Between the two end caps of an air cylinder runs a barrel in which the piston slides. It also ties the caps together.
- Cap shoulders: 64 mm apart, 39.6 mm across with a 0.1 mm edge
- Cap spigots: 38.05 mm across, reaching 9.5 mm in from each shoulder
- Groove in each spigot: 36.1 mm at the root for 2.7 mm from the shoulder, then a 60° flank up to full diameter; corners rounded 1.1 mm at the root and 0.5 mm at the crest
- O-rings: centred 5.8 mm from each shoulder, 38.7 mm over the ring in its groove
- Piston: 37.9 mm across, with lip seals for a 38.1 mm bore
- Pressure 17.2 bar, with 1,961 N pulling the caps apart; nothing may let go below three times that
- Damp, oily air, 0 to 60 °C
- Must fit a 45 mm round pocket
- Never opened after assembly

The caps already have grooves, so the tube can be its own fastener: it goes on straight and both ends are then rolled in. That calls for a ductile metal that won't rust under the seals, hence drawn 304. It is sawn, faced, bored, honed to 38.1 mm and ground to 39.6 mm outside, flush with the caps.

The wall is 0.75 mm. Hoop stress is 1.72 × 38.1 / (2 × 0.75) = 44 MPa, and 131 MPa at three times the pressure, against a yield of about 205 MPa.

Each end follows its groove at full wall thickness, down to 36.1 mm inside, and hooks behind the 60° flank. On the tube's inner side, the bends have radii of 1.1 and 0.5 mm. Before rolling, a 0.3 mm lead-in opens the mouth to 38.7 mm, as wide as the O-rings. The rolled joint's strength has to be proved by a burst test.

The model, in CadQuery:

```python
"""Tube. With both ends rolled down into the caps' grooves. Origin: its middle."""

import math
import cadquery as cq

INCH = 25.4
BORE = 1.5 * INCH
BODY_D = 39.6
WALL = (BODY_D - BORE) / 2
TUBE_L = 64
NECK_DEPTH = 1
NECK_LAND = 2.7
NECK_ANGLE = 60  # the full wall hooks behind this flank, and is meant to hold four times the thrust at the highest pressure; the burst test has to prove it
NECK_ROOT_R, NECK_CREST_R = 1.1, 0.5  # on the tube's inner side
TUBE_LEAD, TUBE_LEAD_L = 0.3, 0.8  # before rolling, opens the mouth as wide as the O-rings; drawn here rolled in
NECK_D = BORE - 2 * NECK_DEPTH


def ramp(small_d, large_d, angle):
    """The length of a cone between two diameters, whose side stands at that angle to the axis."""
    return (large_d - small_d) / 2 / math.tan(math.radians(angle))


def neck_flank(d):
    """How far from a cap's shoulder the flank of the rolling groove reaches the diameter d."""
    return NECK_LAND + ramp(NECK_D, d, NECK_ANGLE)


def section(corners):
    """Half section of a round piece."""
    points = [corner[:2] for corner in corners]
    sketch = cq.Sketch().polygon(points + points[:1])
    for x, r, radius in (corner for corner in corners if len(corner) == 3):
        sketch.reset().vertices(cq.selectors.NearestToPointSelector((x, r, 0))).fillet(radius)
    return sketch.reset()


shift = WALL * math.tan(math.radians(NECK_ANGLE / 2))
inner = [(0, NECK_D / 2 + TUBE_LEAD), (TUBE_LEAD_L, NECK_D / 2), (NECK_LAND, NECK_D / 2, NECK_ROOT_R), (neck_flank(BORE), BORE / 2, NECK_CREST_R)]
outer = [(neck_flank(BORE) - shift, BODY_D / 2, NECK_CREST_R + WALL), (NECK_LAND - shift, NECK_D / 2 + WALL, NECK_ROOT_R - WALL), (0, NECK_D / 2 + WALL)]
rear_end = [(s - TUBE_L / 2, *rest) for s, *rest in outer + inner]
front_end = [(-x, *rest) for x, *rest in reversed(rear_end)]

result = cq.Workplane("XY").placeSketch(section(rear_end + front_end)).revolve(360, (0, 0, 0), (1, 0, 0))
```
